- Job: drives the chain of a powered ankle brace from a small gearmotor.
- Datum: the chain's middle plane, z = 0; the gearhead is on the minus side.
- Chain: 05B-1, pitch 8 mm, roller 5 mm, inner width 3 mm. 8 teeth. On the sprocket, its plates reach in to a radius of 6.9 mm.
- Shaft: 6 mm with a flat 2.5 mm from its axis, from z = -7.5 (end of an 8 mm collar) to z = 7.4.
- Outer support: a plain bush of 8 mm bore, from z = 4 to z = 8, flange towards the chain.
- The sprocket must be adjustable along the shaft, to line up with the driven one.
- Load: 3.5 N m peak, in both directions; 880 N across the axis as a proof load.
- Dry indoor use, no lubricated housing.
- 2 a year.

Teeth, shaft drive and bearing journal have to share one axis, so I turn the piece from C45 bar, mill the teeth and broach the bore. It is then hardened, and the journal is ground to 7.97 mm for the bush.

At a pitch radius of 10.45 mm, 3.5 N m pulls the chain with 335 N. The teeth are 2.66 mm wide, inside the chain's 3 mm, with bevelled tips to lead it on.

The hub is 11.6 mm across and stays 1.1 mm clear of the chain's plates. It leaves 3.3 mm of steel over the shaft's flat for an M3 set screw. The hub ends at z = -7.3, 0.2 mm from the collar, for alignment.

The D-bore has 0.05 mm of play and takes the torque; the screw only holds the position. On the other side, a 10 mm neck stops 0.5 mm before the bush's flange. The nose runs on to z = 7.4 and closes round the shaft's flat, so the bush sees a full round.

The part in build123d (millimetres):

```python
"""Motor sprocket."""

import math
from build123d import *

PITCH = 8
ROLLER_D = 5
SMALL_TEETH = 8
SMALL_TIP_R = 12
SEAT_R = 2.56
TOOTH_W = 2.66
TOOTH_BEVEL = 0.6  # each side of the tips, at 30 degrees
THIN_ARM_Y = (-8, -5)
MOTOR_FACE_Y = 10
SHAFT_D, SHAFT_FLAT, SHAFT_L, SHAFT_COLLAR = 6, 2.5, 17.4, 2.5
PINION_HUB_D, PINION_NECK_D, PINION_PLAY = 11.6, 10, 0.05
SET_SCREW_Y, PINION_FLOAT = 4.8, 0.2  # it is slid into line with the ankle sprocket, then set
BUSH_BORE = 8
BUSH_WALL = 1
JOURNAL_D = BUSH_BORE - 0.03
UP = (Align.CENTER, Align.CENTER, Align.MIN)
DOWN = (Align.CENTER, Align.CENTER, Align.MAX)


def polar(r, angle):
    return Vector(r, 0).rotate(Axis.Z, angle)


def pitch_radius(teeth):
    return PITCH / 2 / math.sin(math.pi / teeth)


def turned(*profile):
    """A solid of revolution about z through (radius, z) corners."""
    with BuildPart() as part:
        with BuildSketch(Plane.XZ):
            Polygon(*profile, align=None)
        revolve(axis=Axis.Z)
    return part.part


def tooth_outline(teeth, tip_r):
    """A whole wheel with the ISO 606 gap: roller seat, two flanks, tip land. A seat lies on +x."""
    step, seat = 360 / teeth, Vector(pitch_radius(teeth), 0)
    half_seat, flank_r = (130 - 90 / teeth) / 2, 0.12 * ROLLER_D * (teeth + 2)
    foot = seat + polar(SEAT_R, 180 - half_seat)
    centre = seat + polar(SEAT_R + flank_r, 180 - half_seat)
    span = math.degrees(math.acos((tip_r**2 + centre.length**2 - flank_r**2) / (2 * tip_r * centre.length)))
    tip_angle = math.degrees(math.atan2(centre.Y, centre.X)) - span
    tip = polar(tip_r, tip_angle)
    belly = centre + ((foot + tip) / 2 - centre).normalized() * flank_r
    below = [Vector(p.X, -p.Y) for p in (tip, belly, foot)]
    arcs = [below, (below[2], seat - Vector(SEAT_R, 0), foot), (foot, belly, tip), (tip, polar(tip_r, step / 2), polar(tip_r, step - tip_angle))]
    with BuildSketch() as wheel:
        with BuildLine():
            for k in range(teeth):
                for arc in arcs:
                    ThreePointArc(*(p.rotate(Axis.Z, k * step) for p in arc))
        make_face()
    return wheel.sketch


def rim_profile(tip_r):
    """The bevelled rim, from its inner face round to its outer."""
    start, land = tip_r - TOOTH_BEVEL / math.tan(math.radians(30)), TOOTH_W / 2 - TOOTH_BEVEL
    return [(start, -TOOTH_W / 2), (tip_r, -land), (tip_r, land), (start, TOOTH_W / 2)]


def rim_bevels(tip_r):
    """The two rings that the bevels take off the tips."""
    start, out = rim_profile(tip_r)[0][0], 2 * TOOTH_BEVEL / math.tan(math.radians(30))
    return [turned((start, s * TOOTH_W / 2), (start + out, s * TOOTH_W / 2), (start + out, s * (TOOTH_W / 2 - 2 * TOOTH_BEVEL))) for s in (1, -1)]


PINION_HUB_END = SHAFT_COLLAR + PINION_FLOAT - MOTOR_FACE_Y
PINION_NECK_END, PINION_NOSE_END = -THIN_ARM_Y[1] - BUSH_WALL - 0.5, SHAFT_L - MOTOR_FACE_Y


def pinion_bore():
    with BuildSketch() as bore:
        Circle(SHAFT_D / 2 + PINION_PLAY / 2)
        with Locations((SHAFT_FLAT + PINION_PLAY / 2, 0)):
            Rectangle(SHAFT_D, SHAFT_D, align=(Align.MIN, Align.CENTER), mode=Mode.SUBTRACT)
    return bore.sketch


teeth, bevels, bore = tooth_outline(SMALL_TEETH, SMALL_TIP_R), rim_bevels(SMALL_TIP_R), pinion_bore()
with BuildPart() as sprocket:
    extrude(teeth, amount=TOOTH_W / 2, both=True)
    add(bevels, mode=Mode.SUBTRACT)
    Cylinder(PINION_HUB_D / 2, -PINION_HUB_END, align=DOWN)
    Cylinder(PINION_NECK_D / 2, PINION_NECK_END, align=UP)
    Cylinder(JOURNAL_D / 2, PINION_NOSE_END, align=UP)  # runs in the tip bush, and bridges the shaft's flat
    chamfer(sprocket.edges().sort_by(Axis.Z)[-1], 0.3)
    extrude(bore, amount=10, both=True, mode=Mode.SUBTRACT)  # D-bore
    with Locations(Location((0, 0, -SET_SCREW_Y), (0, 90, 0))):
        Cylinder(1.5, PINION_HUB_D, align=UP, mode=Mode.SUBTRACT)  # M3, onto the shaft's flat

result = sprocket.part
```
